Behind the shoulder of a bomb-disposal robot a motor drive board lies on a 3 mm aluminium tray, and this part must keep rain and knocks off it. With x rearward from the shoulder housing's flat flank, y across and z up from the tray's underside, the tray is 72 long and 86 wide with 20 mm rear corners, but over its first 8 mm it is only a 66 wide flange folded up to z = 19; it has M3 threads at (62, ±16) and (12, ±37.5). The board covers x 16 to 54 and y ±36 with its top at z = 9.6, and wiring loops need 25 mm above that; the wires come in through the flank, which is 71 high, by a window from z = 21 to 43 and y = −33 to −9, and one 3.2 mm cable leaves upward at (38, −12) through an M8 gland. The robot is built 40 times a year.

This shell has an open front, closed corners and tall screw posts, and only 40 are made in a year. A mould would not pay, so it is printed in PA12, which needs no draft and takes knocks.

The plan repeats the tray's outline, with 2.5 mm walls and a 4 mm top at z = 45. That leaves 31 mm over the board for the wiring. The side toward the shoulder is left open, since the flank closes it; the top reaches 2 mm above the window there. Where the tray narrows to its folded flange, two holes would remain at the front corners; a foot on each side reaches down to the tray's underside and fills them, but for a 0.5 mm slit beside the flange. Laid on dry, the hood would let rain in at these slits and at the top seam, where water runs down the flank. So it must be bedded on liquid gasket along flank, tray and slits, and under the screw posts.

Four 7 mm posts run down to the tray, so long M3 screws clamp plastic in compression and do not pull the top in. Their heads are sunk 3 mm. Short ribs tie the two rear posts to the back wall. The top has an 8.3 mm hole for the gland, and its outer edges are rounded by 6.

CAD program (CadQuery, mm):

```python
"""Pod hood. It covers the shoulder's axis board; two feet close the corners beside the tray's flange."""

import cadquery as cq

POD_L = 72
POD_W = 86
POD_H = 45
POD_T = 3
POD_FLANGE, POD_BEND = 66, 2 * POD_T + 2
POD_SCREWS = [(62, -16), (62, 16), (12, -37.5), (12, 37.5)]
CLEAR = {2.5: 2.9, 3: 3.4, 4: 4.5, 5: 5.5, 6: 6.6, 8: 9}
POD_GLAND = (38, -12)


def pod_block(top, inset=0):
    return (
        cq.Workplane("XY", origin=(0, 0, POD_T))
        .box(POD_L - inset, POD_W - 2 * inset, top - POD_T, centered=(False, True, False))
        .edges("|Z and >X")
        .fillet(20 - inset)
    )


hood = pod_block(POD_H).faces(">Z").edges("not <X").fillet(6)
hood = hood.cut(pod_block(POD_H - 4, 2.5))

foot = (
    cq.Workplane("XZ", origin=(0, -(POD_FLANGE / 2 + 0.5), 0))
    .polyline([
        (0, 0),
        (POD_BEND - 0.1, 0),
        (POD_BEND - 0.1, POD_T),
        (POD_SCREWS[2][0], POD_T),
        (POD_SCREWS[2][0], POD_BEND + 2),
        (0, POD_BEND + 2),
    ])
    .close()
    .extrude(POD_W / 2 - POD_FLANGE / 2 - 0.5)
)
hood = hood.union(foot).union(foot.mirror("XZ"))

bosses = (
    cq.Workplane("XY", origin=(0, 0, POD_T))
    .pushPoints(POD_SCREWS)
    .circle(7 / 2)
    .extrude(POD_H - POD_T - 3)
)
hood = hood.union(bosses)

for x, y in POD_SCREWS[:2]:
    rib = (
        cq.Workplane("XY", origin=(x + 2, y, POD_T))
        .box(POD_L - 1 - (x + 2), 2, POD_H - 4 - POD_T, centered=(False, True, False))
    )
    hood = hood.union(rib)

result = (
    hood.copyWorkplane(cq.Workplane("XY", origin=(0, 0, POD_H)))
    .pushPoints(POD_SCREWS)
    .cboreHole(CLEAR[3], 6.2, 3)
    .pushPoints([POD_GLAND])
    .hole(8.3)
)
```
